Each spray nozzle of a multicopter hangs under a boom, an aluminium tube of 20 mm diameter with only 1 mm wall, and this part holds it there. The nozzle body has an upright tab 3 mm thick and 18 mm long along the boom, with an M3 hole 16.7 mm below the boom's axis. The nozzle's round body starts 21 mm below that axis. Nozzle and cap weigh about 41 g, and their tip is 103 mm below the axis. A single fastener should fix both the place on the boom and the nozzle, so that a crew can shift or replace it in the field. It lives in pesticide spray; 600 a year.

One screw has to do two jobs in the right order: grip the boom, then the nozzle. A split ring with two lugs does it, and at 600 a year it is worth a small mould. PA6-GF30 is springy enough to close and won't mark the thin tube.

The ring is 27 mm outside and 22 mm long, with a 20.1 mm bore that slides along the boom on a 0.8 mm lead-in. Its slit is 3.6 mm wide for a 3 mm tab. Taking up the 0.1 mm of play closes the slit by only 0.3 mm, so the ring is tight while the lugs still stand off the tab. Further turns have to bend the lugs in by about 0.15 mm each until they hold it.

The lugs can't bend much more than that, for only 4 mm of each stands free between the ring and the screw. With a 4.4 mm slit each would bend by about 0.5 mm, and by the time its tip met the tab, a sharp corner outside its root would be stretched by up to 5.5%, while PA6-GF30 breaks at 3 to 5%. With the 3.6 mm slit the stretch is about 1.6%, and that corner has a 0.8 mm radius. But with more than 0.19 mm of play on the boom, the lugs would meet the tab before the ring grips. So the first mouldings must be tried on a boom with a nozzle in place, and if they slip, the mould's core must be turned down for a smaller bore.

The lugs are 2.8 mm thick, thinner than the ring's 3.45 mm wall, so they give first. They reach 20.5 mm below the axis, past the screw. A 3 mm rib runs along the top.

CAD program (build123d, mm):

```python
"""Nozzle hanger."""

from build123d import *

CUT = Mode.SUBTRACT
M3_CLEAR = 3.2
SLIP = 0.1
LEAD_IN = 0.8  # chamfer at the mouth of a bore
TUBE_D = 20
HANGER_D = 27
HANGER_L = 22
HANGER_SLIT = 3.6
HANGER_LUG = 2.8
HANGER_BOLT = 16.7
HANGER_DROP = 20.5
HANGER_RIB = 17
HANGER_CORNER = 0.8  # radius outside the lugs' roots, where they bend; the nut just clears it


def lathe(profile, plane=Plane.XY, mode=Mode.ADD):
    """Revolves a half section of (radius, height) about the plane's normal."""
    with BuildSketch(Plane(plane.origin, plane.x_dir, -plane.y_dir)) as half:
        Polygon(*profile, align=None)
    revolve(half.sketch, Axis(plane.origin, plane.z_dir), mode=mode)


def rod(start, way, d, length, mode=Mode.ADD):
    with BuildSketch(Plane(start, z_dir=way)) as disc:
        Circle(d / 2)
    extrude(disc.sketch, length, mode=mode)


def bore(start, way, d, length):
    rod(start, way, d, length, CUT)


def cross_hole(middle, way, d, length=60):
    bore(Vector(middle) - Vector(way).normalized() * length / 2, way, d, length)


def lead_in(mouth, out, d):
    """Chamfers the mouth of a bore."""
    lathe([(0, 0), (d / 2 + LEAD_IN, 0), (d / 2, -LEAD_IN), (0, -LEAD_IN)], Plane(mouth, z_dir=out), CUT)


X = Vector(1, 0, 0)
Y = Vector(0, 1, 0)

# Its bolt draws the ring tight on the boom and the lugs onto the nozzle's tab; it is drawn as moulded, with the slit open
half = HANGER_SLIT / 2 + HANGER_LUG
with BuildPart() as part:
    with BuildSketch(Plane.YZ) as end:
        Circle(HANGER_D / 2)
        Polygon((-half, 0), (-half, 0.2 - HANGER_DROP), (0, -HANGER_DROP), (half, 0.2 - HANGER_DROP), (half, 0), align=None)
        fillet([v for v in end.vertices() if abs(abs(v.X) - half) < 0.01 and v.Y > -HANGER_BOLT], HANGER_CORNER)
        Polygon((-1.5, 0), (1.5, 0), (1.5, HANGER_RIB - 0.1), (0, HANGER_RIB), (-1.5, HANGER_RIB - 0.1), align=None)
        Circle((TUBE_D + SLIP) / 2, mode=CUT)
        Rectangle(HANGER_SLIT, 2 * HANGER_DROP, align=(Align.CENTER, Align.MAX), mode=CUT)
    extrude(amount=HANGER_L / 2, both=True)
    for out in (X, -X):
        lead_in(out * HANGER_L / 2, out, TUBE_D + SLIP)
    cross_hole((0, 0, -HANGER_BOLT), Y, M3_CLEAR)

result = part.part
```
